A plush puppy wears a small yellow bow at the front of its collar, a 6 mm wide ribbon round a 43 mm neck, right under the chin. It must stay on that ribbon. It must read as a bow from across a room, feel soft, and put up with a toddler's pulling and chewing. The toy sells 200,000 a year, with one bow on each.

At this size a tied ribbon would be slow to make and could come undone, so the bow is a flat silhouette. Felt suits it: it does not fray, needs no hem, is soft in the mouth and is thick enough at 2 mm to stand out from the plush.

The outline is 16 mm wide and 8.1 mm high (9 mm before its corners are rounded), and narrows to 3.5 mm in the middle. The wings stand above and below the 6 mm ribbon, which makes the shape legible, while the narrow middle lies wholly on the ribbon. All corners have a radius of 0.8 mm, which a bent steel-rule die can follow. One stroke cuts one bow.

The waist is the weak point: only 3.5 × 2 = 7 mm² of felt holds each wing. Felt tears at some 2 to 4 N/mm², so a wing sewn only at the middle comes off at 14 to 28 N, where toy rules ask for 90 N, and a toddler can choke on it. A wider waist does not mend this: even the full height, 8.1 × 2 = 16 mm², would bear 65 N at best. So the bow is sewn on by a seam all round, 1.5 mm inside the edge, which holds both wings down too. It stays within 2.2 mm of the ribbon's middle, so it lies wholly on the ribbon, and it leaves no flap to grip, only a rim of 1.5 mm, and 2.1 mm at the corners.

Some 14 mm of the seam run round each wing, so a wing that comes off must tear 14 × 2 = 28 mm² of felt. The weakest felt would bear only 56 N there. The felt is therefore bought to at least 4 N/mm², which gives 112 N if the whole seam shares the load. A pull that starts at a corner loads a few stitches first, so a pull test on sewn samples, corners included, must show that the bow bears the 90 N.

The seam is sewn by machine while the ribbon is still flat, and the felt then bends with it. The collar's designer is asked to have the bow put on before the collar goes round the neck.

The part in CadQuery (millimetres):

```python
"""Bow."""

import cadquery as cq

BOW_W, BOW_H, BOW_KNOT, BOW_T = 16, 9, 3.5, 2


def bow_outline():
    """Its corners, with their radii."""
    quarter = [(BOW_KNOT / 2, BOW_KNOT / 2), (BOW_W / 2, BOW_H / 2)]
    half = quarter + [(x, -y) for x, y in quarter[::-1]]
    return [(x, y, 0.8) for x, y in (half + [(-x, y) for x, y in half[::-1]])[::-1]]


# Felt of at least 4 N/mm2; it is sewn to the flat ribbon all round, 1.5 inside its edge
bow = (
    cq.Workplane("XY")
    .polyline([corner[:2] for corner in bow_outline()])
    .close()
    .extrude(BOW_T)
    .edges("|Z")
    .fillet(bow_outline()[0][2])
)

result = bow
```
